- Job: move a burette piston up and down by 50 mm, and let go of it by hand when the burette is taken off.
- Datum: the top face of the driven crosspiece, which is 12 mm thick with a 5.5 mm hole on the rod's axis.
- The piston ends in a button 7.8 mm in diameter and 2.9 mm thick, its lower face 92.5 mm above the datum. Over it comes a neck 4 mm in diameter and 3.3 mm long, then a 10 mm shoulder.
- The button must enter and leave sideways.
- Load: 100 N, taken as acting either way.
- Each 0.1 mm of axial play costs 21 µL of dose, so keep it near that.
- The rod passes through a 12.2 mm hole in a tray.
- Titrant may drip on it: acids, alkalis, silver nitrate. 1,500 a year.

Drips of acid and silver nitrate call for stainless, and the 12.2 mm hole lets me use 12 mm bright bar as it comes. I saw it to 98.5 mm, which stops 0.2 mm short of the piston's shoulder, so the thrust goes through the button alone.

The foot is tapped M5 for a screw up through the crosspiece. At the top I mill a T-slot right across: 8.4 mm wide and 3 mm high, under a 3 mm lip with a 4.4 mm opening. The button slides in from either side and has 0.1 mm of axial play.

The smallest section is beside the wide slot, where two segments of 10.6 mm² each remain. At 100 N the plain pull is 100 / 21.2 = 4.7 MPa. The lips are loaded about 1.9 mm inside each segment's centre, which adds some 45 MPa in bending. Stainless bears that easily, but the bar can't be much thinner: the button needs the width. Tumbling breaks the slot's edges, which fingers and the button both meet.

CAD program (OpenSCAD, mm):

```openscad
// Push rod.

$fn = 96;

PUSH_H = 98.5;
T_SLOT = [[8.4, 3, 3], [4.4, 3, 0]];  // width, height, and depth under the rod's end
eps = 0.01;

// A hole from the rod's foot, threaded to z1 and drilled to z2.
module tapped(d, core, z1, z2) {
    translate([0, 0, -eps]) {
        cylinder(d = d, h = z1 + eps);
        cylinder(d = core, h = z2 + eps);
    }
}

// A slot along x, lengthened by below and above to run into its neighbours.
module slot(size, below = 0, above = 0) {
    w = size[0];
    h = size[1];
    deep = size[2];
    translate([-7, -w / 2, PUSH_H - deep - h - below])
        cube([14, w, h + below + above]);
}

difference() {
    cylinder(r = 6, h = PUSH_H);
    tapped(5, 4.2, 10, 13);
    slot(T_SLOT[0]);
    slot(T_SLOT[1], below = eps, above = eps);
}
```
